Wires run through the middle of a robot joint, where a hollow motor shaft spins at 2020 rpm. A sleeve has to shield them, turn with the slow output and carry the encoder's magnet ring at its far end. Positions are from the output flange's front face.

- Socket in the flange: 21.92 mm bore, from 1 to 15 mm. The sleeve is fixed here for life and has no other support.
- Motor shaft: 23 mm bore, from 15.5 to 131 mm. They must never touch.
- Magnet hub: 22 mm bore, slid on from the far end. Its set screw, at 142.4 mm, has a dog just under 2 mm thick that fixes the angle while the hub is moved 1 mm either way. The hub's inner lip starts at 145.9 mm.
- Inside: eight AWG20 and three AWG26 wires, twisting a full turn each way.
- Greasy air, no maintenance; 6,000 a year.

Everything hangs on one 14 mm seat, with 130 mm of tube standing free behind it. So the fit matters more than strength. I start from drawn stainless tube, 22 mm outside with a 1 mm wall, and grind it to 21.94 mm. Such tube commonly varies by 0.1 mm either way, and at 21.9 mm it would be loose in the socket, so it must be ordered at 22.0 to 22.2 mm. The model still has only the nominal 22 mm, without these limits. Ground to 21.94 mm, it is 0.02 mm over the socket, so pressing it in centres it, and retaining compound keeps it there. Stainless needs no plating that would upset this fit.

In the motor shaft 0.53 mm is left all round. A bush would close that gap but would wear at 2020 rpm. The 20 mm bore gives the wires room to wind.

The tube is 143.9 mm long and ends 1 mm short of the hub's lip, which leaves the hub its travel. A slot 2 mm wide, open at the end and 4.5 mm long, guides the screw's dog. Both ends have 0.3 mm chamfers outside, for pressing in and for the hub. Inside, the twisting wires would chafe through on sharp edges. So both ends and the slot have chamfers of at least 0.2 mm there too, and a brush drawn through the bore rounds the corners that these leave.

The model, in build123d:

```python
"""Large cable tube."""

from functools import cache
from math import cos, pi, radians, sin
from build123d import *

class Sizes:
    """A set of named sizes."""

    def __init__(self, **sizes):
        self.given = sizes

    def __getattr__(self, name):
        return self.given[name]


UPPER_ARM_OFFSET = 176.2  # upper tube beside axis 1
TUBE_GRIND = 0.03
BAND_T = 2
SEAM_GAP = 0.5
BALL_W = 7
SEAL_W = 4
WEB = 1.5
STAR_T = 1.5
PRELOAD_WAVE = 1
WASHER_T = 0.5
LINING_T = 0.5
FRICTION_T = WASHER_T + LINING_T
DISC_SPRING_LEFT = 0.2  # what is left of the brake spring's cone when it is fitted
RETAINER_NIP = 0.1
TUBE_LIP = 1  # the output flange's lip, on which the cable tube seats
HUB_TRAVEL = 1
HUB_WALL = 5
DOG_D = 2
HUB_SCREW_L = 5
DOG_ANGLE = 0
EDGE_BREAK = 0.2  # chamfers inside the cable tube, where the wires twist; its bore is then brushed to round them
PLATE_T = 8
PLATE_PILOT = 2
SPACER_L = 7
BOARD_T = 1.6
MAGNETIC_HEAD = (5, 5, 0.9)
MAGNET_GAP = 0.4
TRACK_PITCH = 3.6  # from a magnet ring's master track inward to its nonius track
WIDE_ENCODER = Sizes(head="Large output encoder head", chip="iC-MU", pole=1.28, pairs=64, bore=41, outside=56)


def module_sizes(**given):
    """One size of joint: the given sizes, and the levels of its stack that follow from them."""
    j = Sizes(**given)
    j.neck_r = j.r - BAND_T
    j.front = j.band + SEAM_GAP
    j.spline_end = j.flange + j.spline_w
    j.roller_end = j.spline_end + j.roller_w
    j.seat = j.roller_end + j.brim_t
    j.back = j.seat + j.bulkhead
    j.cam_start, j.cam_end = j.flange + 4.5, j.spline_end + 6
    j.web = j.back - BALL_W - PRELOAD_WAVE
    j.hub = j.web - WEB - SEAL_W
    j.ledge = j.seat + 3 * j.screw + 5
    j.stack_start = j.back + 1 + j.end_turns
    j.stack_end = j.stack_start + j.stack
    j.star = j.stack_end + j.end_turns + 1.5
    j.collar = j.star - FRICTION_T - j.spring_t - DISC_SPRING_LEFT
    j.clip = j.star + STAR_T + FRICTION_T
    j.plate = j.star + STAR_T + 2 + PLATE_PILOT
    j.deck = j.plate + PLATE_T
    j.retainer = j.deck + RETAINER_NIP
    j.rear_ball = j.retainer - BALL_W
    j.disc, j.shaft_end = j.deck + 3, j.deck + 4
    j.board = j.deck + SPACER_L
    j.board_top = j.board + BOARD_T
    j.magnet = j.board_top + MAGNETIC_HEAD[2] + MAGNET_GAP
    j.master_r = j.encoder.pairs * j.encoder.pole / pi
    j.head_r, j.heads = j.master_r - TRACK_PITCH / 2, (j.head_angle, j.head_angle + 180)
    j.hub_screw, j.tube_end = j.magnet + 5.5, j.magnet + 8
    j.cup = j.board_top + j.pillar
    j.ball_r, j.nose_r, j.track_r, j.brake_r = j.shaft_r + 6, j.shaft_r - 0.5, j.shaft_r - 1, j.shaft_r + 1.5
    j.hub_r, j.disc_r = j.ball_r + 3, j.shaft_r + 8.5
    j.sleeve_r, j.plate_r = j.stator_r + 4, j.post_r + 3.5
    j.board_r, j.pin_r = j.post_r + 4, j.stator_r - 4
    return j


LARGE = module_sizes(
    name="Large", r=75.5, mid=92.2, port=UPPER_ARM_OFFSET - 92.2, band=13, rim=151.5, slant=16.5,
    top=183, tilt=3, crown=16, post_r=64.5, posts=(30, 90, 150, 210, 270, 330),
    bore_r=67.5, wall=4.5, screw=5, screws=16, seam_screw=16, output_screw=30, gear_screw=40, plate_screw=4, dowel=4, pillar=36, window=40,
    gear=32, flange=19, pitch_r=40.5, spline_r=55, spline_w=15, output_r=50, race_r=58, gear_screw_r=66, gear_r=71, mouth_r=71,
    roller_w=24.5, brim_t=3.5, bulkhead=7,
    stator_r=50, stack=27, end_turns=7.5, rotor_r=32, rotor_seat_r=20, shaft_r=15, tube_r=11, front_seal_r=19,
    flange_ring=85, seat_ring=120, star_root_w=9, star_fillet=8, encoder=WIDE_ENCODER, head_angle=180,
    clip_t=1.5, groove_d=31.3, ring_t=1.5, ring_w=2.3, ring_depth=0.5, spring_t=0.6, spring_cone=0.9)


def polar(r, angle, z=0):
    return (r * cos(radians(angle)), r * sin(radians(angle)), z)


def radial(r, angles, z):
    """Places round a cylinder whose z points out of it."""
    return [Location(Plane(polar(r, a, z), (0, 0, 1), polar(1, a))) for a in angles]


def chamfered(*corners):
    """An outline through corners (r, z); a third number breaks that corner."""
    points = []
    for before, (r, z, *edge), after in zip(corners[-1:] + corners[:-1], corners, corners[1:] + corners[:1]):
        here = Vector(r, z)
        ends = [here + (Vector(*other[:2]) - here).normalized() * edge[0] for other in (before, after)] if edge else [here]
        points += [(p.X, p.Y) for p in ends]
    return points


def turn(outline, mode=Mode.ADD):
    """Revolves a half section (r, z) about Z in the part being built."""
    with BuildSketch(Plane.XZ) as section:
        Polygon(*outline, align=None)
    revolve(section.sketch, Axis.Z, mode=mode)


def cable_tube_outline(j, ground=TUBE_GRIND):
    """ground: what is taken off the drawn tube."""
    return chamfered((j.tube_r - 1, TUBE_LIP, EDGE_BREAK), (j.tube_r - ground, TUBE_LIP, 0.3),
                     (j.tube_r - ground, j.tube_end, 0.3), (j.tube_r - 1, j.tube_end, EDGE_BREAK))


def hub_screw_place(j, r, angle=DOG_ANGLE):
    return radial(r, (angle,), j.hub_screw)[0]


def dog_slot_place(j):
    """The closed end of the slot in which the dog slides, just inside the tube."""
    return hub_screw_place(j, j.tube_r - 1.4) * Pos(-HUB_TRAVEL, 0)


@cache
def make_cable_tube(j):
    """Turns with the output, shields the wires from the motor shaft and carries the magnet ring.
    It is pressed into the flange with retaining compound and stands free in the shaft, 0.5 from its bore all round."""
    with BuildPart() as tube:
        turn(cable_tube_outline(j))
        with BuildSketch(Plane(dog_slot_place(j))):
            SlotCenterPoint((HUB_SCREW_L, 0), (0, 0), DOG_D)
        extrude(amount=HUB_WALL, mode=Mode.SUBTRACT)
        for rise in (0, 0.8):  # the slot's inner edges, chamfered at 45 degrees from 0.4 inside the bore
            with BuildSketch(Plane(dog_slot_place(j) * Pos(0, 0, rise))):
                SlotCenterPoint((HUB_SCREW_L, 0), (0, 0), DOG_D + 2 * (0.4 + EDGE_BREAK - rise))
        loft(mode=Mode.SUBTRACT)
    return tube.part


result = make_cable_tube(LARGE)
```
